A drone is balanced for each payload by shifting its two batteries along their bay. Loose spacers fill the length that the batteries leave free.

- The batteries hang side by side under a flat deck, 131 mm wide together and 165 mm long. Their tops lie 2 mm below the deck, against three pairs of foam pads taped to it. Each pad is 54 mm wide and 26 mm long; one pair is at the middle of the bay's length, and the others are 70 mm ahead of it and behind it.
- The bay is 265 mm long between two padded stops, each 120 mm wide.
- The batteries need five evenly spaced positions, from one stop to the other, with the bay always full.
- Together they weigh 4.2 kg. Straps carry their weight; the spacers take a fore-and-aft jolt of 1 g.
- Spacers stay on the deck when the batteries are taken out, and can be moved by hand.
- -10 to 45 °C.
- 80 a year, four to an aircraft.

The batteries leave 265 - 165 = 100 mm free. Five even positions mean four equal steps, so each block is 25 mm long, and any number of the four can go ahead of the batteries or behind them.

Each block is 120 mm wide, the same as the stops, so it bears on both batteries. It is 12 mm thick and sticks to the deck with peelable tape. With the batteries 2 mm below the deck, 10 mm of it faces their ends. A jolt of 1 g is 41 N on about 1,200 mm², or 34 kPa, which firm foam takes.

The third block from either stop lands on a pair of the deck's pads; one block does so in every battery position but the middle one. It hangs 2 mm lower there, and still meets what lies ahead of it and behind it over at least 10 mm. Its tape then holds to the pads. At 25 mm long it hides all but 0.5 mm at each edge of the 26 mm pads, so no finger can hold them down while the block is peeled off. The pads must therefore be stuck to the deck with permanent tape, so that the block's peelable tape lets go first.

Foam weighs almost nothing, so the blocks shift the balance only by moving the batteries. The outline is a rectangle with 4 mm corners, cut by laser from sheet.

The model, in CadQuery:

```python
"""Trim block."""

import cadquery as cq

DECK_SCREW_Y = (-21, 140, 261)
PACK = (64, 165, 100)
PAD_T = 2
STOP_HOLE = 6.5
TRIM_BLOCKS = 4
PACK_ROOM = (DECK_SCREW_Y[0] + STOP_HOLE + PAD_T, DECK_SCREW_Y[2] - STOP_HOLE - PAD_T)
TRIM_BLOCK = (120, (PACK_ROOM[1] - PACK_ROOM[0] - PACK[1]) / TRIM_BLOCKS, 12)

result = (
    cq.Workplane("XY")
    .box(*TRIM_BLOCK, centered=(True, True, False))
    .edges("|Z")
    .fillet(4)
)
```
